- One of four supports that hang a full plastic spray tank under a drone's floor plate.
- Datum: top of the tank's lug, z up.
- The floor plate's underside is at z = 26.5 mm.
- The lug is nominally 22 mm high with a 12 mm hole. It is moulded, so height and position vary.
- A foam ring, 9 x 18 mm and 4 mm thick, lies on the lug and should be squeezed to 3 mm.
- An M4 bolt comes from below with a washer 16 mm across, and screws into a post above the plate.
- Load: 81 N downward in a hard landing, with constant vibration.
- Wet, with farm chemicals. 1,200 a year.

If the bolt squeezed the plastic lug, the plastic would creep and the bolt would loosen. So the hanger is a hollow post that passes right through the lug, and the bolt clamps only metal between washer and floor plate.

It is 48.5 mm long with a 4.5 mm bore. The lower part is 9 mm across in the 12 mm hole, so the lug can be 1.5 mm out of place. The 16 mm washer still covers the hole then. At 81 N it presses on the lug with about 0.9 MPa.

A flange 18 mm across and 2 mm thick starts at z = 3 and squeezes the foam by 1 mm, which takes up the lug's height. Above it the post is 12 mm across. It is all round, so it is turned and drilled from 6061 bar.

The part in build123d (millimetres):

```python
"""Tank hanger. Passes through a lug with play, so that the bolt clamps metal; a cushion takes up the lug's height."""

from build123d import *

CLEAR = {3: 3.4, 4: 4.5}
LEAD_IN = 0.5
ARM_Z = 544
BAY, PLATE = 44, 1.5
FLOOR_Z = ARM_Z - BAY / 2
LOWER_Z = FLOOR_Z - PLATE
TANK_TOP = 494
EAR_T = 22
HANGER_D = 12
HANGER_FLANGE = (18, 2)
HANGER_PIN = 9
CUSHION_SET = 3


def half_section(points, plane=Plane.XZ):
    """The outline (radius, height) of a round piece."""
    with BuildSketch(plane) as s:
        Polygon(*points, align=None)
    return s.sketch


HANGER_H = LOWER_Z - TANK_TOP
HANGER_LOWER = [(HANGER_PIN / 2 - LEAD_IN, -EAR_T), (HANGER_PIN / 2, LEAD_IN - EAR_T), (HANGER_PIN / 2, CUSHION_SET), (HANGER_FLANGE[0] / 2, CUSHION_SET)]
HANGER_UPPER = [(HANGER_D / 2, HANGER_H), (HANGER_D / 2, CUSHION_SET + HANGER_FLANGE[1]), (HANGER_FLANGE[0] / 2, CUSHION_SET + HANGER_FLANGE[1])]

with BuildPart() as p:
    revolve(half_section([(CLEAR[4] / 2, -EAR_T), *HANGER_LOWER, *HANGER_UPPER[::-1], (CLEAR[4] / 2, HANGER_H)]), Axis.Z)

result = p.part
```
